The front of a driverless truck has an upper skirt and, standing further out below it, an apron that carries the bumper. This part joins the two and seats a safety scanner.

Datum: the scanner's axis, x rearward.
- Skirt, 5 mm sheet, standing on top. Outer face through (-12, ±395), (113, ±505) and (253, ±505), then returning inward to y = ±432. It is cut away for 60 mm either side of the scanner.
- Apron, 5 mm sheet, hanging below. Outer face through (-50, ±412), (98, ±545) and (253, ±545), then returning inward to y = ±457, with bends of 13 mm outside radius.
- The height between skirt and apron is 5 mm.
- Scanner: 94 mm round flange, four M4 screws on an 82 mm circle at 45°.
- Casters at (168, ±330) swing through a radius of 110 mm.
- It carries about 9 kg of apron and bumper, and their knocks.
- Indoor use; 200 a year.

The gap between skirt and apron is 5 mm, so this is one flat piece of 5 mm S235, laser-cut and welded to both. No bends are needed.

The outside follows the apron's face, with 13 mm corners to match its bends. The inside edge runs about 15 mm behind the skirt's outer face. The skirt's wall takes 5 mm of that, which leaves some 10 mm of plate for a weld along the inside. Behind that edge the piece is open, a U in plan, so the casters swing free; the nearest edge is about 125 mm from their axes. The two ends turn inward under the skirt's returns.

That strip is too narrow for the scanner, so a tongue 110 mm wide reaches back to x = 50, and strip and tongue together carry the whole 94 mm flange. Its four M4 holes are tapped straight into the plate, which gives 5 mm of thread and needs no nuts under the ledge.

The part in CadQuery (millimetres):

```python
"""Ledge. The origin lies on the floor, 828 mm behind the scanner's axis; the plate lies from z = 120 to 125."""

import cadquery as cq

WALL = 5
WALL_BEND = 8
LEDGE_Z = 125
SKIRT = [(-840, 395), (-715, 505), (-575, 505)]  # outer corners of the far half
APRON = [(-878, 412), (-730, 545), (-575, 545)]
SKIRT_RETURN = 432
FRONT_SCANNER_X, SCANNER_CIRCLE = -828, 82


def whole(half):
    """A plan outline from its far half."""
    return [(x, -y) for x, y in half[::-1]] + list(half)


lap = 15  # under the skirt
inner = [
    (SKIRT[0][0] + lap, SKIRT[0][1] - 6),
    (SKIRT[1][0] + 6, SKIRT[1][1] - lap),
    (SKIRT[2][0] - lap, SKIRT[2][1] - lap),
    (SKIRT[2][0] - lap, SKIRT_RETURN),
    (SKIRT[2][0], SKIRT_RETURN),
]
plan = cq.Workplane("XY", origin=(0, 0, LEDGE_Z - WALL))
opening = plan.polyline(whole(inner)).close().extrude(WALL)

# seat of the front scanner
seat_x0, seat_x1 = SKIRT[0][0], FRONT_SCANNER_X + 50
seat = (
    plan.center((seat_x0 + seat_x1) / 2, 0)
    .rect(seat_x1 - seat_x0, 110)
    .extrude(WALL)
    .edges("|Z")
    .fillet(10)
)

ledge = (
    plan.polyline(whole(APRON))
    .close()
    .extrude(WALL)
    .edges("|Z")
    .fillet(WALL_BEND + WALL)
    .cut(opening)
    .union(seat)
    .faces(">Z")
    .workplane(origin=(FRONT_SCANNER_X, 0, LEDGE_Z))
    .polarArray(SCANNER_CIRCLE / 2, 45, 360, 4)
    .hole(4)
)

result = ledge
```
